- Sits on a servo motor's shaft and drives the wheel that turns a robot's turret. Distances run out along the shaft from the motor's flange face.
- Shaft: 35 mm, with a 10 mm key, ending at 65 mm with an M12 thread in its end. Its 50 mm shoulder ends at 3 mm, level with the motor's fixed housing.
- Wheel: 112 teeth, module 2.5, 20°, cut 0.15 mm thin, axis 175 mm away, teeth from 37 to 65 mm.
- The motor is lowered into place with the gear already on it, through a 106 mm hole.
- 96 N m peak, reversing, up to 1,730 rpm, in grease.
- Yearly need: 200.

The centre distance leaves 28 teeth, so the gear is 75 mm across its tips and passes the hole. Each tooth sees 96 / 0.035 = 2,740 N, reversing. I use 16MnCr5, hobbed and then case-hardened.

The teeth are 30 mm wide, from 36 to 66 mm, and overlap the wheel by 1 mm at each side. That also puts the gear's end 1 mm beyond the shaft, so a washer under the end screw clamps the gear and not the shaft.

At the other end only a nose, 48 mm across and 1.5 mm long, bears on the shaft's shoulder. The 52 mm hub behind it therefore runs clear of the fixed housing.

The keyway is 10.08 mm wide, because it isn't ground after hardening and must still slide over the key. It lies under a tooth, with 11 mm of metal between its floor and the root circle.

The model, in CadQuery:

```python
"""Pinion. z = 0 is its outer end, 66 mm from the motor's flange face, and z runs back toward the motor."""

import math
import cadquery as cq

LEAD = 0.8  # lead-in of bores and shafts


def polar(r, angle):
    return r * math.cos(math.radians(angle)), r * math.sin(math.radians(angle))


BIG_SERVO = dict(spigot=3, shaft=35, shoulder=50, reach=65, key=10)
NOSE_UNDER, NOSE = 2, 1.5  # a gear bears on its motor shaft's shoulder by a nose this much smaller and this long, and so runs clear of the housing
GEAR_MODULE = 2.5
PINION_TEETH = 28
BACKLASH = 0.15
WHEEL_WIDTH = 28

PINION_WIDTH, PINION_END = WHEEL_WIDTH + 2, BIG_SERVO["reach"] + 1  # it stands proud of the shaft, so that the washer clamps it
PINION_LENGTH = PINION_END - BIG_SERVO["spigot"]
PINION_KEYWAY = BIG_SERVO["key"] + 0.08  # DIN 6885, D10: it is not ground after hardening, and must still slide over an h9 key


def blank():
    """The turned blank, with a chamfer on each square outside corner."""
    tip, hub, bore = GEAR_MODULE * (PINION_TEETH + 2) / 2, 52 / 2, BIG_SERVO["shaft"] / 2
    nose, shoulder = (BIG_SERVO["shoulder"] - NOSE_UNDER) / 2, PINION_LENGTH - NOSE
    nose_chamfer = NOSE / 2.5
    points = [
        (tip - LEAD, 0), (tip, LEAD),
        (tip, PINION_WIDTH - LEAD), (tip - LEAD, PINION_WIDTH),
        (hub, PINION_WIDTH),
        (hub, shoulder - LEAD), (hub - LEAD, shoulder),
        (nose, shoulder),
        (nose, PINION_LENGTH - nose_chamfer), (nose - nose_chamfer, PINION_LENGTH),
        (bore + LEAD, PINION_LENGTH), (bore, PINION_LENGTH - LEAD),
        (bore, LEAD), (bore + LEAD, 0),
    ]
    return cq.Workplane("XZ").polyline(points).close().revolve(360, (0, 0, 0), (0, 1, 0))


def gaps(count, width):
    """What a hob takes from an involute spur gear, 20 degrees, with a tooth on +x."""
    pitch = GEAR_MODULE * count / 2
    base, root, tip = pitch * math.cos(math.radians(20)), pitch - 1.25 * GEAR_MODULE, pitch + GEAR_MODULE + 0.2

    def involute(r):
        t = math.acos(min(base / r, 1))
        return math.tan(t) - t

    def half(r):
        return math.degrees((math.pi * GEAR_MODULE / 2 - BACKLASH) / (2 * pitch) + involute(pitch) - involute(r))

    radii = [root, max(base, root + 0.4), pitch, tip]
    sketch = cq.Workplane("XY").circle(tip + 5)
    for k in range(count):
        at = 360 * k / count
        rise = [polar(r, at - half(r)) for r in radii]
        fall = [polar(r, at + half(r)) for r in radii[::-1]]
        sketch = sketch.lineTo(*rise[0]) if k else sketch.moveTo(*rise[0])
        sketch = (
            sketch.lineTo(*rise[1])
            .threePointArc(rise[2], rise[3])
            .lineTo(*fall[0])
            .threePointArc(fall[1], fall[2])
            .lineTo(*fall[3])
        )
    return sketch.close().extrude(width)


def keyway(servo):
    """DIN 6885 hub keyway, on +x: its depth from the axis."""
    return servo["shaft"] / 2 + (3.3 if servo["key"] > 6 else 2.8)


reach = keyway(BIG_SERVO)
slot = cq.Workplane("XY").box(reach, PINION_KEYWAY, BIG_SERVO["reach"], centered=(False, True, False))

result = blank().cut(gaps(PINION_TEETH, PINION_WIDTH)).cut(slot)
```
